- 400 a year are needed of this leg, which joins a drone's foot frame to a socket under its body.
- Datum: the centre of the leg's lower end, z along its lower part.
- Lower end: meets the end of a 35 mm round tube. A clamp with a 35.1 mm bore grips the last 23 mm. A plug inside the joint is turned to suit the leg's bore.
- At z = 250 the axis turns by 74.2 degrees toward the body.
- Socket: along this second axis, from 65 to 165 mm past the corner. A rubber bush 22 mm long sits in each end, 34.5 mm in bore when free.
- Load: touchdown at 1 m/s, estimated at 1.2 kN·m of bending in the corner.
- Wet grass, stones and mud.

Bending in the corner decides this leg. The clamp fixes the outside at 35 mm, so wall and material are what I can choose. A 2 mm wall has a section modulus of 1,619 mm³ and, as straight tube, sees 741 MPa. A 1.5 mm wall, with 1,268 mm³, would see 946. In a bend of 60 mm radius the stress crowds to the inner side: by the curved-beam formula a 2 mm wall would see 890 MPa there, and flattening of the tube adds to that.

I use 42CrMo4 tube, bent soft, then hardened and tempered in a jig to 34 HRC for a yield of about 900 MPa. That would leave a 2 mm wall no real margin on an estimated load. So the wall is 3 mm, which brings the inner side of the bend down to 653 MPa at the same load, before flattening. But this tube is 1.37 times as stiff as one with a 2 mm wall and gives less at touchdown, so the load can rise by up to 17%, and the stress to 766 MPa. A drop test still has to confirm it. The foot frame, the clamped joint and the socket take that load too, so I ask their designers to check them for 17% more.

The thicker wall grows inward and leaves a bore of 29 mm, for which the plug's end in the leg is to be turned to 28.7 mm. That is 2 mm less than for a 2 mm wall and weakens the plug, so the joint is to be checked with the thinner one. The leg weighs 0.96 kg, 0.3 kg more than with a 2 mm wall.

The bend radius is 60 mm. The straight then begins 45 mm past the corner, 20 mm before the socket, and the bushes grip only straight tube. The upper end runs 2 mm beyond the socket so that the inner bush is supported over its whole length. Powder coat keeps the outside from rusting; the bore stays bare under it, so it is sprayed with cavity wax after coating.

CAD program (CadQuery, mm):

```python
"""Leg."""

import math
import cadquery as cq

X = cq.Vector(1, 0, 0)


def sin(degrees):
    return math.sin(math.radians(degrees))


def cos(degrees):
    return math.cos(math.radians(degrees))


def tan(degrees):
    return math.tan(math.radians(degrees))


GEAR_D, GEAR_R, GEAR_LEAN, GEAR_SPLAY = 35, 60, 9.5, 13
LEG_WALL = 3  # 2 would leave the inner side of the bend no margin to the yield
FOOT_Y, FOOT_OUTER, LOOP_H = 388, 363, 355
LEG_Z, LEG_END_X = 608, 196
LOOP_PLANE = cq.Plane(origin=(0, -FOOT_Y, GEAR_D / 2), xDir=X, normal=(0, -cos(GEAR_LEAN), sin(GEAR_LEAN)))


def leg_line(side):
    """In the drone's frame: a leg's lower end on the foot frame, its way up, its corner, and its way in under the body."""
    start = LOOP_PLANE.toWorldCoords((side * (FOOT_OUTER - LOOP_H * tan(GEAR_SPLAY)), LOOP_H, 0))
    up = LOOP_PLANE.yDir * cos(GEAR_SPLAY) - X * (side * sin(GEAR_SPLAY))
    return start, up, start + up * ((LEG_Z - start.z) / up.z), cq.Vector(-side, 1, 0).normalized()


start, up, knee, inward = leg_line(1)
rise, run = (knee - start).Length, -knee.dot(inward) - LEG_END_X
bend = math.degrees(up.getAngle(inward))
setback = GEAR_R * tan(bend / 2)  # from the corner to each end of the bend
wall = LEG_WALL

path = (
    cq.Workplane("XZ")
    .moveTo(0, 0)
    .lineTo(0, rise - setback)
    .tangentArcPoint((setback * sin(bend), rise + setback * cos(bend)), relative=False)
    .lineTo(run * sin(bend), rise + run * cos(bend))
)

result = (
    cq.Workplane("XY")
    .circle(GEAR_D / 2)
    .circle(GEAR_D / 2 - wall)
    .sweep(path)
)
```
